We need a plain bearing for the rear half-axles of a toy car, 800,000 pieces a year at four per car.

The half-axle is hardened steel, 2.5 mm in diameter, and turns at about 400 rpm. It passes through two ABS walls, each 2.7 mm thick. Each wall is split at the axle's height between a lower and an upper moulding, which together form a round seat of 4.64 mm. Take the wall face toward the gear as zero. The gear's acetal hub, 5.3 to 5.7 mm across, ends 1.0 mm from that face and must not rub on the ABS.

When a child leans on one wheel with 30 N, the overhang puts 58 N on the outer bearing. Nobody will oil it after assembly, and house dust gets in.

The ABS seat is split, so a shaft running straight in it would rub on two edges. A closed ring solves that. It is moulded in nylon, which runs on hardened steel with little or no grease and differs from the acetal hub beside it.

The barrel is 4.6 mm across and 2.8 mm long, which fills the wall. A flange of 6.0 mm, 0.8 mm thick, covers the whole face of the gear's hub and takes its thrust. It leaves 0.2 mm to the hub.

The bore is 2.62 mm, 0.12 mm over the axle, and runs through barrel and flange. Both mouths are chamfered to lead the axle in. That leaves 3.2 mm of bearing length, so 58 N presses with 58 / (2.5 x 3.2) = 7.3 MPa.

The part in FreeCAD (millimetres):

```python
"""Axle bush. Lies in a wall of the wheel drive, from z = 0; its flange takes the axle gear's thrust."""

import math
import FreeCAD as App
import Part
from FreeCAD import Vector

AXLE_RUN = 2.62


def post(d, start, end, draft):
    """A round boss, d across at start; without draft, a pin or a hole."""
    place, axis, long = Vector(0, 0, start), Vector(0, 0, end - start), abs(end - start)
    if not draft:
        return Part.makeCylinder(d / 2, long, place, axis)
    return Part.makeCone(d / 2, d / 2 - long * math.tan(math.radians(draft)), long, place, axis)


def bore(d, start, end):
    return post(d, start, end, 0)


BUSH_D, BUSH_L, BUSH_FLANGE = 4.6, 2.8, 0.8


def shaft_hole(d, z0, z1):
    return [bore(d, z0, z1), post(d + 0.5, z0 - 0.05, z0 + 0.25, 45), post(d + 0.5, z1 + 0.05, z1 - 0.25, 45)]


bush = bore(BUSH_D, 0, BUSH_L).fuse(bore(6.0, 0, -BUSH_FLANGE)).removeSplitter()
for tool in shaft_hole(AXLE_RUN, -BUSH_FLANGE, BUSH_L):
    bush = bush.cut(tool)

result = bush.removeSplitter()
Part.show(result)
```
